Two of a camera drone's four rotors turn anticlockwise, seen from above. Each has two hinged blades that fold for carrying and give way in a crash. Design that blade.

- Pivot: a screw with a 2.4 mm shoulder, 3.15 mm long, under a 4.9 mm head. It stands on the flat top of the motor, 4.5 mm from the rotor's axis.
- The blade must swing freely and be flung straight by its own speed.
- Lift: 0.41 N a blade at 8,400 rpm; up to 9,500 rpm on a full battery.
- Hover power matters, so use the room: the nearest body surface is 70 mm from the rotor's axis.
- Beginners' fingers and garden furniture will meet it.
- 400,000 a year.

A blade that strikes things should bend and not shatter, so it is injection moulded in PA6. It reaches 59.3 mm from the pivot, which makes a 127.6 mm rotor and leaves about 6 mm to the body.

The root is a round eye, 5.6 mm across and 3 mm high, with a 2.6 mm hole. That gives 0.15 mm of end play and 0.2 mm on the shoulder, enough to swing freely. A blade of 0.93 g with its centre of mass 31 mm from the rotor's axis pulls 29 N at 9,500 rpm. Over the eye's two sides, 9 mm² together, that is 3 MPa.

The blade is widest, 16.3 mm in plan, 26 mm out. Its pitch falls from 19° at 16 mm to 10° near the tip, because the tip moves faster through the air. The leading edge lies on the +y side for anticlockwise rotation. Both edges are 0.6 mm thick, so the mould fills and fingers meet no knife edge.

The part in build123d (millimetres):

```python
"""Anticlockwise propeller blade, along +x from its pivot. The motor's top is at z = 0, the rotor's axis at x = -4.5."""

import functools
from build123d import *

ADD = Mode.ADD
RUN = 0.2
EYE_D = 5.6
EYE_H = 3
SHOULDER_D = 2.4
BLADE_EDGE = 0.6  # blunt for the mould
BLADE = [(1.5, -2.0, 1.7, 2.0, 1.7, 2.0, 0), (5, -4.2, 3.3, 3.4, 1.2, 1.7, 0.1), (10, -6.4, 4.7, 6.2, 0.5, 1.4, 0.4),
         (16, -7.2, 5.1, 8.2, -0.2, 1.3, 0.6), (26, -7.1, 4.7, 9.2, -0.5, 1.2, 0.7), (36, -6.5, 4.0, 9.0, -0.4, 1.1, 0.6),
         (46, -5.5, 3.3, 7.7, 0.1, 1.0, 0.5), (53, -4.6, 2.8, 6.0, 0.6, 0.9, 0.3), (57.5, -3.9, 2.5, 4.5, 1.0, 0.8, 0.2),
         (59.3, -3.1, 2.3, 3.3, 1.2, 0.8, 0.1)]
AEROFOIL = [(0, 0), (1.33, 1.9), (1.33, 1), (0, 0)]  # shares of camber and thickness at four points along the chord


def round_off(at, steps, plane=Plane.XY, mode=ADD):
    """A round feature at (x, y), revolved through steps (diameter, height)."""
    centre = Plane(plane.from_local_coords((at[0], at[1], 0)), x_dir=plane.x_dir, z_dir=plane.z_dir)
    profile = [(0, 0, steps[0][1]), *((d / 2, 0, z) for d, z in steps), (0, 0, steps[-1][1])]
    revolve(Face(Wire.make_polygon([centre.from_local_coords(p) for p in profile])), Axis(centre.origin, centre.z_dir), mode=mode)


def blade_line(row, side):
    """Bezier points of the upper (1) or lower (-1) face of a section, or of its camber line (0)."""
    x, lead_y, lead_z, trail_y, trail_z, thick, camber = row
    return [Vector(x, lead_y + (trail_y - lead_y) * k / 3, lead_z + (trail_z - lead_z) * k / 3 + arch * camber + side * (BLADE_EDGE + (thick - BLADE_EDGE) * swell) / 2)
            for k, (arch, swell) in enumerate(AEROFOIL)]


def blade_section(row):
    upper, lower = blade_line(row, 1), blade_line(row, -1)[::-1]
    return Face(Wire([Edge.make_bezier(*upper), Edge.make_line(upper[-1], lower[0]), Edge.make_bezier(*lower), Edge.make_line(lower[-1], upper[0])]))


@functools.cache
def blade_body():
    with BuildPart() as blade:
        loft([blade_section(row) for row in BLADE])
        round_off((0, 0), [(EYE_D - 0.1, 0), (EYE_D, BLADE[0][2]), (EYE_D - 0.1, EYE_H)])
        Hole((SHOULDER_D + RUN) / 2)
    return blade.part


piece = blade_body()
about = Plane.XZ

with BuildPart() as other:
    add(piece)
    mirror(about=about, mode=Mode.REPLACE)

result = other.part
```
